This is the body of a crimping tool for a bench press. It guides the ram and holds the feed parts; the crimp force bypasses it. Datum: crimp centre x = 0, front face y = 0 (rearwards positive), top of base plate z = 0.

- Ram 27.97 × 35.97 mm, front at y 0, guided over z 56 to 116; tilting force 1.4 kN at each end; front closed by two bars.
- An arm on the ram's left side, y 14 to 28, comes down to z 90.8 where it passes through the side wall.
- Anvil pack 29 wide, y 0 to 7, stands on the base plate, with a cutter block in front of it; two M4 screws at x ±9.5, z 13 hold both to the foot.
- Strip track seats at z 21, left of x = 0; track and covers reach y 46 and z 41.
- Lever pivot: x −48.5, z 136.5, M8 bolt, hub ending at y 50.
- M5 spring rod enters from the left at y 52.5, z 93.
- Finished crimps leave to the right.
- Base plate: x −67 to 25.5, y −11 to 71.
- Greased, dry bench; 1,000 a year.

Guiding needs stiffness more than strength, and a steel block would mostly become chips. At 1,000 a year a pattern pays, so the frame is sand cast in iron, milled, ground on sole and ways, and painted elsewhere.

A 15 mm rear wall joins foot, head and pivot ear; behind the track it is 14 mm, to clear y 46. The head holds a 28 × 36 mm channel, which leaves 0.03 mm of play, with 11.5 mm side walls. A notch in the left wall starts at z 88.5, 2.3 mm below the arm's lowest point there.

The anvil pocket, 29.03 mm wide, goes right through the foot, so the anvils reach the base plate. The foot falls from 21 to 15.5 mm on the right, which clears the crimps' way out. At 12° they do not slide off by themselves, as friction of about 0.3 needs 17°; they are drawn off by the wire. The ear is stepped back to y 50 and is 10 mm thick. Two M6 threads and two 6 mm dowel holes in the sole locate the frame on the base.

The part in CadQuery (millimetres):

```python
"""Frame."""

import cadquery as cq

PITCH = {3: 0.5, 4: 0.7, 5: 0.8, 6: 1, 8: 1.25}  # ISO metric coarse
FINE = 0.03

RAISED = 16
FRAME_LEFT, FRAME_RIGHT, FRAME_BACK = -62.5, 25.5, 60
WALL_Y, THROAT_Y, THROAT_TOP = 45, 46, 42
FOOT_H, CHUTE_H, HEAD_Z = 21, 15.5, (56, 116)
PIVOT_X, PIVOT_Z = -48.5, 136.5
EAR_R, EAR_Y, EAR_Z = PIVOT_X - FRAME_LEFT, 50, PIVOT_Z - 10  # stepped back for the lever's hub
ROD_Y = 52.5
ROD_Z = 93
FOOT = [(FRAME_LEFT, 0), (FRAME_RIGHT, 0), (FRAME_RIGHT, CHUTE_H), (0, FOOT_H), (FRAME_LEFT, FOOT_H)]
WALL_FILLET = 9
BASE_SCREWS, BASE_DOWELS, DOWEL_IN = [(-42, 14), (10, 52)], [(-50, 52), (10, 32)], 11
GIB_SCREW_X = 19.5
GIB_PITCH = 41
GIB_Z = sum(HEAD_Z) / 2
RAM_W = 28
RAM_D = 36
RAM_Z = 73.5
CONDUCTOR_Y = (4, 7)
STACK = CONDUCTOR_Y[1]
BLOCK_W = 29
BLOCK_SCREWS, SPARE_THREADS = [(-9.5, 13), (9.5, 13)], [(-20.5, 12), (20.5, 12)]
ARM_Y = (14, 28)
ARM_ROOT = (34, 50.5)
NOTCH_Y, NOTCH_Z = (ARM_Y[0] - 1, ARM_Y[1] + 1), RAM_Z + ARM_ROOT[0] - RAISED - 3  # the arm never lands
PIVOT_THREAD = 8
TRACK_SCREWS = [(-46, 30), (-31, 30)]


def front(y):
    """Sketch plane (x, z) whose normal points to the front."""
    return cq.Workplane("XZ", origin=(0, y, 0))


def centred(width):
    return -width / 2, width / 2


def block(x, y, z):
    return cq.Workplane("XY", origin=(x[0], y[0], z[0])).box(
        x[1] - x[0], y[1] - y[0], z[1] - z[0], centered=False
    )


def tap(body, mouth, points, d, depth):
    """Threaded holes, with the tapping drill running two pitches deeper."""
    body = body.copyWorkplane(mouth).pushPoints(points).hole(d, depth)
    return body.copyWorkplane(mouth).pushPoints(points).hole(d - PITCH[d], depth + 2 * PITCH[d])


across = (FRAME_LEFT, FRAME_RIGHT)

# back wall with the pivot ear
wall = (
    front(WALL_Y)
    .moveTo(FRAME_LEFT, 0)
    .lineTo(FRAME_RIGHT, 0)
    .lineTo(FRAME_RIGHT, HEAD_Z[1])
    .lineTo(PIVOT_X + EAR_R + WALL_FILLET, HEAD_Z[1])
    .tangentArcPoint((-WALL_FILLET, WALL_FILLET))
    .lineTo(PIVOT_X + EAR_R, PIVOT_Z)
    .lineTo(FRAME_LEFT, PIVOT_Z)
    .close()
    .extrude(WALL_Y - FRAME_BACK)
)
ear = front(WALL_Y).moveTo(PIVOT_X, PIVOT_Z).circle(EAR_R).extrude(WALL_Y - FRAME_BACK)
foot = front(0).polyline(FOOT).close().extrude(-THROAT_Y)

frame = (
    wall.union(ear)
    .cut(block(across, (WALL_Y, EAR_Y), (EAR_Z, PIVOT_Z + EAR_R)))
    .cut(block(across, (WALL_Y, THROAT_Y), (0, THROAT_TOP)))
    .union(foot)
    .union(block(centred(2 * FRAME_RIGHT), (0, WALL_Y), HEAD_Z))
    .cut(block(centred(RAM_W), (0, RAM_D), HEAD_Z))
    .cut(block((-FRAME_RIGHT, 0), NOTCH_Y, (NOTCH_Z, HEAD_Z[1])))
    .cut(block(centred(BLOCK_W + FINE), (0, STACK), (0, FOOT_H)))
)

# gib screws, cutter screws, spare threads
gib_screws = [(i * GIB_SCREW_X, GIB_Z + k * GIB_PITCH / 2) for i in (-1, 1) for k in (-1, 1)]
frame = tap(frame, front(0), gib_screws, 5, 10)
frame = tap(frame, front(STACK), BLOCK_SCREWS, 4, 11)
frame = tap(frame, front(0), SPARE_THREADS, 4, 8)

# pivot
frame = (
    frame.copyWorkplane(front(EAR_Y))
    .pushPoints([(PIVOT_X, PIVOT_Z)])
    .cskHole(PIVOT_THREAD + 0.1, 9, 90)
)

# base screws and dowels, from below: the plane's axes are (y, x)
base = cq.Workplane("YX")
frame = tap(frame, base, [(y, x) for x, y in BASE_SCREWS], 6, 12)
frame = frame.copyWorkplane(base).pushPoints([(y, x) for x, y in BASE_DOWELS]).hole(6, DOWEL_IN + 0.5)

# track screws and spring rod
frame = tap(frame, cq.Workplane("XY", origin=(0, 0, FOOT_H)), TRACK_SCREWS, 4, 10.5)
frame = tap(frame, cq.Workplane("ZY", origin=(FRAME_LEFT, ROD_Y, ROD_Z)), [(0, 0)], 5, 11)

result = frame
```
